For the front of the quadcopter we want a bright trim strip, so that the pilot can tell nose from tail. It wraps round the nose on a ledge of the upper shell.

Take the craft's centre at floor level as datum, with y toward the tail and z up. The ledge is a plane at z 63.4 at y −49.2, rising 9.8° toward the tail. It ends on both sides at y −29.4. On its inner side the shell rises as a rounded wall whose nose is at y −45.0; that wall follows an oval 13.5 mm in half width at its widest, well behind the strip. Two vertical 1.55 mm holes pass through the 0.9 mm ledge at (±7, −46).

Expect knocks from walls and furniture. The strip is fitted once and never removed. Make 100,000 a year.

Knocks and a bright finish both point to ABS, moulded and painted silver. The strip is a horseshoe, open toward the tail, with a flat underside that follows the ledge's slope. That underside is also the mould's parting plane.

It is about 2.2 mm thick, and 4.1 mm wide at the nose, where it meets things first. The outer face leans inward as it rises, which gives draft and carries on the line of the hull. The inner face stands about 0.1 mm off the shell's wall, so the wall backs it up in a knock. The ends stop at y −29.5, 0.1 mm short of the ledge's end.

Two 1.4 mm studs pass through the ledge and are melted into 2.4 mm heads inside, so no fastener shows.

The model, in CadQuery:

```python
"""Nose band."""

import cadquery as cq

SEAM = 62  # where the two shells meet
WALL = 0.9
HULL_FORM = (0.47, 0.94, 0.2, 0.95)
BAND = [(-49.2, 49, 16.2, 63.4, 80.4), (-48.7, 48, 16, 64.4, 81.1), (-46.3, 45, 14.9, 66.1, 81.9)]
BAND_INSIDE = (-45.1, 45, 13.6)
BAND_END = -29.5
BAND_STUDS = [(-7, -46), (7, -46)]
STUD_D, STUD_HEAD_D, STUD_HEAD = 1.4, 2.4, 0.6  # heat stakes


def bore(d, z0, z1, at=(0, 0)):
    return cq.Workplane("XY", origin=(*at, z0)).circle(d / 2).extrude(z1 - z0)


def oval(y0, y1, half, z0, z1, form):
    nose, nose_full, tail, tail_full = form
    at = lambda x, y: cq.Vector(x, y, z0 + (z1 - z0) * (y - y0) / (y1 - y0))
    ya, yb = y0 + nose * (y1 - y0), y1 - tail * (y1 - y0)
    quarter = lambda x, y, tip, full: [at(0, tip), at(x * full, tip), at(x, y + (tip - y) * full), at(x, y)]
    runs = [quarter(half, ya, y0, nose_full), [at(half, ya), at(half, yb)], quarter(half, yb, y1, tail_full)[::-1],
            quarter(-half, yb, y1, tail_full), [at(-half, yb), at(-half, ya)], quarter(-half, ya, y0, nose_full)[::-1]]
    return cq.Wire.assembleEdges([cq.Edge.makeBezier(run) if len(run) > 2 else cq.Edge.makeLine(*run) for run in runs])


def stack(rows, form, ruled=False):
    return cq.Workplane(obj=cq.Solid.makeLoft([oval(*row, form) for row in rows], ruled))


def height(row, y):
    """The height at y of a row's plane."""
    return row[3] + (row[4] - row[3]) * (y - row[0]) / (row[1] - row[0])


def slab(row, y_end, half, lift, high):
    """What lies ahead of y_end, from lift to lift + high above a row's plane."""
    front = row[0] - 3
    return (
        cq.Workplane("YZ")
        .polyline([
            (front, height(row, front) + lift),
            (y_end, height(row, y_end) + lift),
            (y_end, height(row, y_end) + lift + high),
            (front, height(row, front) + lift + high),
        ])
        .close()
        .extrude(half, both=True)
    )


def studs(row, places, top, staked):
    """Studs through the shell's wall under a row's plane: with their heads, or long and plain as moulded."""
    body = cq.Workplane("XY")
    for x, y in places:
        under = height(row, y) - WALL
        body = body.union(bore(STUD_D, under - (0.3 if staked else STUD_HEAD * (STUD_HEAD_D / STUD_D) ** 2), height(row, y) + top, (x, y)))
        if staked:
            head = bore(STUD_HEAD_D, under - 2, under + 1, (x, y))
            body = body.union(head.intersect(slab(row, row[1], 20, -WALL - STUD_HEAD, STUD_HEAD)))
    return body


staked = True

behind = cq.Workplane("XY", origin=(0, BAND_END, SEAM)).box(60, 100, 60, centered=(True, False, True))

band = (
    stack(BAND, HULL_FORM)
    .cut(stack([(*BAND_INSIDE, z, z) for z in (SEAM, 90)], HULL_FORM))
    .cut(behind)
    .union(studs(BAND[0], BAND_STUDS, 0.5, staked))
)

result = band
```
